- Lies inside a laced shin cuff on the wearer's left leg, so that laces and cuff edges never press on the calf.
- Angles are from the outermost line of the shin toward the back. The cuff is split at 50°. The end at 48° is fixed, and the tongue is held there; the other end moves away by up to 80 mm when let out.
- The cuff is a slight cone, 53 mm in outer radius near its top and 50 mm near its bottom, and 3 mm thick.
- It is 112 mm high at the outermost line and 64 mm high opposite, with edges that change smoothly.
- The tongue should not show beyond the cuff's edges.
- Sweat, rain, daily rubbing; no load but the laces' pressure.
- Yearly need: 120.

The length follows from the opening. The tongue runs from 35° to 165°, about 108 mm round. The 13° before the fixed end, some 11 mm, are for sewing. When the cuff is let out by its full 80 mm, about 14 mm still lies under the moving end, so the tongue is long enough.

It stays 3 mm inside the cuff's top and bottom edges and follows their slope. Its height therefore falls from about 102 mm at the sewn end to 59 mm at the free end. Alone, that is too low when the cuff is let out: the moving end is about 103 mm high, and at the full 80 mm it lies where the tongue has only 61 mm, so some 25 mm of its edge above the tongue and 16 mm below would press on the bare calf. A higher tongue would show, as the cuff over its free end is only 65 mm high. The cuff's designer is therefore asked to add a strip of the tongue's fabric inside the moving end, 14 mm wide: 11 mm are sewn on, and 3 mm reach past the edge and keep it off the calf. Laced right in, these 3 mm fit between the cuff's ends, which lie just over 3 mm apart. The strip is 103 mm high at the cuff's end and follows the cuff's slope to 98 mm at its sewn side, so that it doesn't show either. The tongue keeps its shape: it is loose under the strip, and gives way by the strip's 2 mm. The model still lacks this strip, which must be added before the cuff is made.

Padded fabric 2 mm thick, thinner than the cuff, pads the laces without adding much bulk where the two overlap. The piece follows the cuff's cone, so it is cut flat and rolled to shape, with one seam and no stretching.

The part in CadQuery (millimetres):

```python
"""Left shin tongue. x runs down the leg from the knee's pivot, y backward and z outward."""

import math
import cadquery as cq

CLOTH = 3  # padded fabric
CUFF_Z = -18.7
TONGUE_T = 2
SHIN_CUFF = dict(middle=-10, radii=((119, 53), (205, 50)), top=(101, 131), bottom=(213, 195), tongue=(35, 165))


def polar(r, angle):
    return r * math.cos(math.radians(angle)), r * math.sin(math.radians(angle))


def steps(start, end, count):
    return [start + (end - start) * k / count for k in range(count + 1)]


def band(folds, thickness):
    """Cloth or a thin wall through its straight fold lines (one end, other end, normal), so that it unrolls flat."""
    return cq.Solid.makeLoft([cq.Wire.makePolygon([a, b, b + n * thickness, a + n * thickness], close=True) for a, b, n in folds])


def on_cuff(cuff, angle, x, over=0):
    """A point of the left cuff's outside, or so much over it, and the normal there. The cone's outermost line runs parallel to x."""
    (x0, r0), (x1, r1) = cuff["radii"]
    taper = (r1 - r0) / (x1 - x0)
    radius, (out, back) = r0 + taper * (x - x0), polar(1, angle)
    normal = cq.Vector(taper * (out - 1), back, out).normalized()
    return cq.Vector(x, cuff["middle"] + radius * back, CUFF_Z + radius * (out - 1)) + normal * over, normal


def cuff_edge(cuff, edge, angle):
    outer, inner = cuff[edge]
    return inner + (outer - inner) * (1 + polar(1, angle)[0]) / 2


def cuff_band(cuff, angles, span, over):
    return [(on_cuff(cuff, a, span(a)[0], over)[0], *on_cuff(cuff, a, span(a)[1], over)) for a in angles]


def tongue_folds(cuff, count=24):
    """The tongue is sewn inside the cuff's fixed end, and lies under the laces when the other end is let out."""
    return cuff_band(cuff, steps(*cuff["tongue"], count), lambda a: (cuff_edge(cuff, "top", a) + CLOTH, cuff_edge(cuff, "bottom", a) - CLOTH), -CLOTH - TONGUE_T)


cuff = SHIN_CUFF

result = cq.Workplane(obj=band(tongue_folds(cuff), TONGUE_T))
```
